Needed: 2,100 contact buttons a year, seven per vacuum sensor head. Six carry a crystal's signal to a wiper that slides over them; the seventh holds the wiper itself. Datum: top face of the insulator under the button; depths go down.

- The stack of insulator, plate and insulator is 6.5 mm deep. The insulators have 3.2 mm bores and 10 mm faces.
- Below it come a leaf spring, 0.05 or 0.15 mm thick, a 0.5 mm washer with a 2.2 mm hole and an M2 nut 1.6 mm high.
- A crystal lies at 9.6 mm depth and must not be touched.
- The wiper's plane is 2.5 mm above the datum; it presses with about 0.3 N.
- The nut is tightened with the button already in place, and the button must not turn.
- Low contact resistance, dry, in vacuum.

Between wiper and crystal there is little room, so button and stud are one piece, turned from 304. Silver gives the low-resistance sliding face and keeps the nut from galling on the dry thread.

The head is 7.5 mm across and 2.5 mm high, which brings its top to the wiper's plane, with a chamfered edge for the wiper to ride over. A 3 mm shank, 5.5 mm long, centres it in the insulators. The shank stops 1 mm short of the stack's underside, so the nut clamps the stack and not the shoulder.

The M2 stud goes on to 9 mm depth. The nut ends at 8.75 mm at most, so it is fully engaged, and 0.6 mm remains to the crystal. A 1.5 mm hexagon socket, 1.2 mm deep, holds the button against the nut and leaves its rim smooth.

CAD program (build123d, mm):

```python
"""Contact button."""

from build123d import *

EDGE = 0.3  # edge break
BUTTON_D = 7.5
BUTTON_H = 2.5
SHANK_D = 3
SHANK_L = 5.5
STUD_D = 2
STUD_L = 9
BUTTON_KEY, BUTTON_KEY_H = 1.5, 1.2  # hexagon socket that holds the stud against its nut
UP = (Align.CENTER, Align.CENTER, Align.MIN)


def stepped(steps, z=0):
    """A round body of (diameter, length) steps, rising from z."""
    with BuildPart(mode=Mode.PRIVATE) as body:
        for d, length in steps:
            with Locations((0, 0, z)):
                Cylinder(d / 2, length, align=UP)
            z += length
    return body.part


def rims(body, d):
    """The circular edges of one diameter, from the lowest up."""
    return body.edges().filter_by(GeomType.CIRCLE).filter_by(lambda e: abs(2 * e.radius - d) < 1e-4).sort_by(Axis.Z)


with BuildPart() as button:
    add(stepped([(STUD_D, STUD_L - SHANK_L), (SHANK_D, SHANK_L), (BUTTON_D, BUTTON_H)], -STUD_L))
    chamfer([rims(button, STUD_D)[0], rims(button, BUTTON_D)[-1]], EDGE)
    with BuildSketch(Plane.XY.offset(BUTTON_H)):
        RegularPolygon(BUTTON_KEY / 2, 6, major_radius=False)
    extrude(amount=-BUTTON_KEY_H, mode=Mode.SUBTRACT)

result = button.part
```
